In a hand-driven burette this rod joins the piston to the drive, carries the scale that measures its travel, and moves up and down by 96 mm. Taking the piston's top face as zero, with the piston at its lowest, two plain bushes of 8 mm bore guide the rod between 102 and 164 mm, a 17-tooth pinion of module 0.8 and 20° has its axis at 126.8 mm, 10 mm behind the rod's axis, a sensor faces the rod from the front at 123 mm, and a cap seats at 219 mm; piston and cap both have M6 threads 16 mm deep. The magnetic tape is 2.5 x 1.3 x 108 mm and must pass through the bushes, acid fumes may reach the rod, and a forced handwheel loads it with 450 N either way; the yearly need is 2,000.

A rod that is guided, driven and measured along the same stretch has to share its section among three jobs. I use 17-4PH stainless steel for strength in acid fumes, turned and ground to 7.95 mm for the 8 mm bushes.

The teeth are cut into the back only, so the rest of the round still runs in the bushes. They reach from about 23 to 133 mm: the pinion works from 30.8 to 126.8 mm, and its tips enter the teeth 4.6 mm to either side.

The tape lies opposite, in a slot centred at 75 mm, which leaves 6 mm of scale beyond the sensor at each end of the stroke. The slot's floor is 2.45 mm from the axis. That puts the tape's corners 3.95 mm out, just inside the rod's surface.

Each end has an M6 stud with a relief at its root, so that the shoulder seats squarely. The relief is the thinnest section, 4.6 mm: 450 / 16.6 mm² = 27 MPa. The teeth bear far more. The round leaves them only 4.7 mm wide at the pitch line, so one tooth that takes the whole load, with a Lewis factor of 0.48 for a rack, sees 450 / (4.7 x 0.8 x 0.48) = 250 MPa in bending. 17-4PH aged to H1150 yields at about 725 MPa, so they hold.

The part in FreeCAD (millimetres):

```python
"""Rack."""

from math import pi, radians, sin, tan

import FreeCAD as App
import Part
from FreeCAD import Vector

SPOUT_Z = 250
FLOOR = 31  # the cylinder stands on it
STUD_D = 6
STUD_L = 14
STUD_RELIEF = 1.5
STUD = [(STUD_D / 2 - 0.7, 0), (STUD_D / 2 - 0.7, STUD_RELIEF), (STUD_D / 2, STUD_RELIEF), (STUD_D / 2, STUD_L - 0.7), (STUD_D / 2 - 0.7, STUD_L)]
STROKE = 96
DRAWN = 30
PISTON_H = 20
FLOOR_Z = SPOUT_Z + FLOOR
PISTON_Z = FLOOR_Z + DRAWN
AXLE_Z = 450.5
SENSOR_Z = -26.5
SCALE_W, SCALE_T, SCALE_L, SCALE_Y = 2.5, 1.3, 108, -3.75  # the sensor reads the rack itself, so play in the gears isn't counted
MODULE, PRESSURE_ANGLE, BACKLASH, PINION_TEETH, GEAR_TEETH = 0.8, 20, 0.05, 17, 35
RACK_D, RACK_L, RACK_GAPS = 8, 219, range(-29, 15)
PLAY = 0.05
PITCH_R = MODULE * PINION_TEETH / 2
CENTRES = MODULE * (PINION_TEETH + GEAR_TEETH) / 2
MESHES = [radians(3 * 360 / (2 * PINION_TEETH)), radians(7 * 360 / (PINION_TEETH + GEAR_TEETH))]  # here all wheels mesh with a tooth pointing forward
IDLER_Z = -2 * PITCH_R * sin(MESHES[0])
LAY_Z = IDLER_Z - CENTRES * sin(MESHES[1])
RACK_Z = PISTON_Z + PISTON_H
RACK_MESH = AXLE_Z + LAY_Z - RACK_Z
SCALE_Z = AXLE_Z + SENSOR_Z - RACK_Z + DRAWN - STROKE / 2  # its middle, along the rack


def section(points):
    """A half section through z from (r, z) points."""
    corners = [Vector(r, 0, z) for r, z in points]
    return Part.Face(Part.makePolygon(corners + corners[:1]))


def rod(points):
    """The half section of a solid piece with this outside."""
    return section([(0, points[0][1]), *points, (0, points[-1][1])])


def gap(z):
    """The cutter for the gap between two teeth at this z."""
    outline = [(y, -w) for y, w in half] + half[::-1]
    corners = [Vector(-RACK_D, y, z + w) for y, w in outline]
    return Part.Face(Part.makePolygon(corners + corners[:1])).extrude(Vector(2 * RACK_D, 0, 0))


def slot(y, z, length, width):
    """The cutter for an upright slot, from this y to the front; the length is between the centres of its ends."""
    r, low, high = width / 2, z - length / 2, z + length / 2
    a, b, c, d = Vector(-r, y, low), Vector(r, y, low), Vector(r, y, high), Vector(-r, y, high)
    outline = Part.Wire([
        Part.Arc(a, Vector(0, y, low - r), b).toShape(),
        Part.LineSegment(b, c).toShape(),
        Part.Arc(c, Vector(0, y, high + r), d).toShape(),
        Part.LineSegment(d, a).toShape(),
    ])
    return Part.Face(outline).extrude(Vector(0, -RACK_D, 0))


stud = [*reversed(STUD), ((RACK_D - PLAY) / 2, 0)]
line, flank = RACK_D / 2 - MODULE, tan(radians(PRESSURE_ANGLE))
half = [(line + h, (pi * MODULE + 2 * BACKLASH) / 4 + h * flank) for h in (-1.25 * MODULE, 1.1 * MODULE)]
profile = rod([*[(r, -z) for r, z in stud], *[(r, RACK_L + z) for r, z in reversed(stud)]])
rack = profile.revolve(Vector(0, 0, 0), Vector(0, 0, 1), 360)
rack = rack.cut([gap(RACK_MESH + i * pi * MODULE) for i in RACK_GAPS])
rack = rack.cut(slot(SCALE_Y + SCALE_T, SCALE_Z, SCALE_L, SCALE_W))

result = rack
Part.show(result)
```
